Mist from a dicing saw leaves through a PVC pipe at the back of the cabinet, where the lab pushes its exhaust hose on. This part holds the pipe to the frame. Sizes count from the pipe's axis, seen with the machine's left on the left.
- The pipe is 76 mm outside and sticks out 50 mm behind the frame's rear face.
- Its other end lies in a close hole in the chamber's wall, 642 mm further in.
- The only support at the rear is a 30 mm square steel tube, upright, from 39 to 69 mm left of the axis.
- The rear panel has a notch here. It leaves 46 mm below the axis, 64 mm above and 57 mm to the right.
- Pushing the hose on may load the pipe with 100 N along its axis.
- Damp air, room temperature.
- Quantity: 100 a year.

The pipe needs a collar that reaches sideways to a single post. A flat plate does both jobs. I mill it from 5 mm PVC, because the same plastic can be cemented to the pipe.

The bore is 76.1 mm, which leaves 0.1 mm of play for the cement. The joint is 5 mm long, so a 100 N push loads it with 100 / (π × 76 × 5) = 0.08 MPa, which is very little.

The plate is 113 mm wide and 88 high. It ends flush with the post's outer side, 69 mm left of the axis, and leaves a rim of 6 mm round the pipe elsewhere. It stays 2 mm above the notch's lower edge.

Two 4.5 mm holes for M4 screws lie on the post's middle line, 54 mm from the axis and 56 mm apart, so the pipe can't turn the plate on the post. The chamber's wall steadies the pipe's far end, so one post is enough.

The part in build123d (millimetres):

```python
"""Duct flange."""

import itertools
import math
from build123d import *

X, Y, Z = Vector(1, 0, 0), Vector(0, 1, 0), Vector(0, 0, 1)
CUT = Mode.SUBTRACT


def axes(origin, x, z):
    return Location(Plane(origin, x_dir=x, z_dir=z))


def facing(way, spots):
    return [axes(spot, Y if abs(way.X) > 0.5 else X, way) for spot in spots]


def grid(*values):
    return list(itertools.product(*(v if isinstance(v, (tuple, list)) else (v,) for v in values)))


def pair(half, middle=0):
    return middle - half, middle + half


CLEAR = {3: 3.4, 4: 4.5, 5: 5.5, 6: 6.6, 8: 9, 10: 11, 12: 13.5}
COUNTERBORE = {3: 6.5, 4: 8, 5: 10, 6: 11, 8: 15}
HALF = 430
POST = 30
STAND_OFF = 18  # from the panels' faces to the frame
FRAME_Y = HALF - STAND_OFF
POST_Y = FRAME_Y - POST / 2
DUCT_D = 76
DUCT_FLANGE = 5
DUCT_AT = Pos(STAND_OFF, -343, 1014)
DUCT_SEATS = facing(-X, grid(STAND_OFF - DUCT_FLANGE, -POST_Y, pair(28, DUCT_AT.position.Z)))


def seen_from(home):
    """Features inside this are given in the machine's frame, for a piece whose origin lies at home."""
    return Locations(home.inverse())


def outline(corners):
    """A closed sketch through corners (u, v) or (u, v, radius); a negative radius is a chamfer of that size."""
    spots, turns, edges = [Vector(*corner[:2]) for corner in corners], [], []
    for k, (spot, corner) in enumerate(zip(spots, corners)):
        if len(corner) == 2:
            turns.append([spot])
            continue
        back, on = (spots[k - 1] - spot).normalized(), (spots[(k + 1) % len(spots)] - spot).normalized()
        radius, half = corner[2], math.radians(back.get_angle(on)) / 2
        run = radius / math.tan(half)
        crown = spot + (back + on).normalized() * (radius / math.sin(half) - radius)
        turns.append([spot + back * run, crown, spot + on * run] if radius > 0 else [spot - back * radius, spot - on * radius])
    for k, turn in enumerate(turns):
        if (turns[k - 1][-1] - turn[0]).length > 1e-6:
            edges.append(Edge.make_line(turns[k - 1][-1], turn[0]))
        if len(turn) > 1:
            edges.append(Edge.make_three_point_arc(*turn) if len(turn) == 3 else Edge.make_line(*turn))
    return Face(Wire(edges))


def oblong(us, vs, radius=0):
    corners = (us[0], vs[0]), (us[1], vs[0]), (us[1], vs[1]), (us[0], vs[1])
    return outline([(*corner, radius) if radius else corner for corner in corners])


def prism(axis, span, sketch, mode=Mode.ADD):
    """A sketch extruded along an axis. Its u and v are y, z along X; x, z along Y; x, y along Z."""
    plane = Plane.YZ if axis is X else Plane.XZ if axis is Y else Plane.XY
    add(extrude(Pos(axis * min(span)) * (plane * sketch), abs(span[1] - span[0]), dir=axis, mode=Mode.PRIVATE), mode=mode)


def turned(profile, axis=Z, mode=Mode.ADD):
    """A profile of (radius, place along the axis), revolved."""
    body = revolve(Plane.XZ * outline(profile), Axis.Z, mode=Mode.PRIVATE)
    add(body if axis is Z else axes((0, 0, 0), Y, X) * body, mode=mode)


def barrel(d, span, bore=0, axis=Z, mode=Mode.ADD):
    turned([(bore / 2, span[0]), (d / 2, span[0]), (d / 2, span[1]), (bore / 2, span[1])], axis, mode)


def pegs(places, d, span, mode=Mode.ADD):
    with Locations(*places):
        barrel(d, span, mode=mode)


def drill(seats, d, depth):
    pegs(seats, d, (-depth, 0), CUT)


def clear(seats, thread, depth, sunk=0):
    """Clearance holes, counterbored if the heads lie sunk below the face."""
    drill(seats, CLEAR[thread], depth)
    if sunk:
        pegs(seats, COUNTERBORE[thread], (0, sunk), CUT)


DUCT_PLATE, DUCT_SOCKET = oblong((-FRAME_Y - DUCT_AT.position.Y, 44), pair(44), 3), DUCT_D + 0.1

with BuildPart() as flange:
    prism(X, (-DUCT_FLANGE, 0), DUCT_PLATE)
    barrel(DUCT_SOCKET, (-DUCT_FLANGE, 0), axis=X, mode=CUT)
    with seen_from(DUCT_AT):
        clear(DUCT_SEATS, 4, DUCT_FLANGE)

result = flange.part
```
